A lid is needed that closes a drone's camera housing and hangs it from the belly. Datum: aircraft's middle at its shell seam; x to the left, y to the tail, h up, in mm.

Above: the flat belly at h -20.5, with holes for 1.7 x 6 screws at (±21.5, -11). The camera's four-wire lead and its plug pass up at (0, -19). A moulding mark stands slightly proud at the belly's middle.

Below: the housing's open edge at h -22.5, outline through (±6.5, -31.5), (±11.5, -26), (±11.5, 18). Its towers end at h -26.9 at (6.8, -22.5) and (-6.8, 14.3), with 1.7 screws coming up.

Inside: a board with its top at h -26.6, from y -18.8 to 9.4, and a sensor block with its top at h -23.2, from y -29.9 to -26. On the board stand a processor, from y -13 to -6, and a card socket, from y -4 to 8, up to h -24.8. Neither the board nor the block may rattle. The camera weighs about 10 g and sees 10 g landings, so 1 N. Yearly: 60,000.

One newton on two screws is little, so a 1 mm ABS plate will do, moulded with its flat top at the parting line.

A cross strap 6 mm wide runs out to x ±24.5 and forms two ears for the belly's screws. They stand outside the housing, so the closed camera comes off as a unit.

A 1 mm rim reaches down to the housing's edge, and two bosses run on to its towers at h -26.9. Two cross ribs end at h -26.1, 0.5 mm above the board. A shorter rib ends at h -22.7, 0.5 mm above the sensor block, and another stands close behind it. Soft foam 1 mm thick lies under the first three, which squeeze it to half. Ribs that ended right on board and block would only touch: the board's thickness alone varies by some 0.08 mm and the mouldings by about as much, so both could still rattle. The foam takes up these 0.16 mm and still presses. It is self-adhesive and is laid on board and block before the lid goes on, in strips 1.2 mm wide, as the board has only 1.4 mm free behind the card socket.

An 8 x 3.6 mm slot lets the lead's plug through. A 15 x 13 mm opening in the middle clears the belly's moulding mark, so the lid lies flat.

The model, in CadQuery:

```python
"""Camera lid."""

import math
import cadquery as cq

WALL = 1
CORE_DRAFT = 0.7                # degrees, bosses and ribs
PILOT_D, CLEAR_D = 1.35, 2
BOSS_D = 3.7
RIB = 0.9
BELLY_H = -20.5
CAMERA = [(6.5, -31.5), (11.5, -26), (11.5, 18)]                    # x, y
CAMERA_SPLIT = -22.5
CAMERA_BOTTOM = -30
LENS_H = -26
CAMERA_WALL = 1.2
CAMERA_FLOOR = CAMERA_BOTTOM + CAMERA_WALL
CAMERA_EAR = (21.5, -11)
CAMERA_SCREWS = [(6.8, -22.5), (-6.8, 14.3)]
CAMERA_LEAD_Y = -19
FOAM = 0.5                      # under the ribs, squeezed from 1
LENS_HEAD = (5.8, 3.9, 5.6)                                         # the sensor's block


def slope(degrees):
    return math.tan(math.radians(degrees))


def both_sides(half):
    """An outline that is symmetric about its first coordinate's zero."""
    return [*half, *((-a, b) for a, b in reversed(half))]


def post(at, start, end, d, draft=CORE_DRAFT):
    """A round post, d across at the height start, that widens by its draft up to the height end."""
    height = end - start
    return cq.Solid.makeCone(d / 2, d / 2 + height * slope(draft), height, cq.Vector(*at, start), cq.Vector(0, 0, 1))


def web(at, length, width, start, end, draft=CORE_DRAFT):
    """A straight rib centred on at, length by width at the height start, that thickens by its draft up to the height end."""
    more = 2 * (end - start) * slope(draft)
    return (
        cq.Workplane("XY", origin=(*at, start))
        .rect(length, width)
        .workplane(offset=end - start)
        .rect(length + more, width + more)
        .loft(ruled=True)
    )


def pilot(at, mouth, depth):
    """The cored hole of a thread-forming screw, with its lead-in, upward from its mouth."""
    outline = [(0, 0), (PILOT_D / 2 + 0.25, 0), (PILOT_D / 2, 0.3), (PILOT_D / 2, depth), (0, depth)]
    return (
        cq.Workplane("XZ")
        .polyline(outline).close()
        .revolve(360, (0, 0, 0), (0, 1, 0))
        .translate((*at, mouth))
    )


x, y = CAMERA_EAR
under = BELLY_H - WALL
outline = both_sides(CAMERA)

plate = cq.Workplane("XY", origin=(0, 0, under)).polyline(outline).close().extrude(WALL)
ears = cq.Workplane("XY", origin=(0, y, under)).slot2D(2 * x + 6, 6).extrude(WALL)
rim = cq.Workplane("XY", origin=(0, 0, CAMERA_SPLIT)).polyline(outline).close().extrude(under - CAMERA_SPLIT)
room = (
    cq.Workplane("XY", origin=(0, 0, CAMERA_SPLIT))
    .polyline(outline).close()
    .offset2D(-WALL)
    .extrude(under - CAMERA_SPLIT)
)
lid = plate.union(ears).union(rim.cut(room))

# Bosses, and ribs that keep the module down through foam
boss_end = CAMERA_FLOOR + 1.9
for at in CAMERA_SCREWS:
    lid = lid.union(cq.Workplane(obj=post(at, boss_end, under, BOSS_D)))
for rib_y in (-15, 8.6):
    lid = lid.union(web((0, rib_y), 2 * 9.6, RIB, LENS_H - 0.6 + FOAM, under))

# One rib bears on the foam on top of the sensor's block, and one stands behind it
front = CAMERA[0][1] + 2.3
back = CAMERA[0][1] + 1.6 + LENS_HEAD[1] + RIB / 2 + 0.07
lid = lid.union(web((0, (front + back) / 2), RIB, back - front, LENS_H + LENS_HEAD[2] / 2 + FOAM, under))
lid = lid.union(web((0, back), 2 * 2.4, RIB, LENS_H - 0.2, under))

for at in CAMERA_SCREWS:
    lid = lid.cut(pilot(at, boss_end, 5.4))

top = cq.Workplane("XY", origin=(0, 0, under))
screws = top.pushPoints([(x, y), (-x, y)]).circle(CLEAR_D / 2).extrude(WALL)
# the lead's plug passes
lead = cq.Workplane("XY", origin=(0, CAMERA_LEAD_Y, under)).slot2D(8, 3.6).extrude(WALL)
# clears the belly's sprue mark
sprue = cq.Workplane("XY", origin=(0, 0, under)).rect(15, 13).extrude(WALL).edges("|Z").fillet(2)

result = lid.cut(screws).cut(lead).cut(sprue)
```
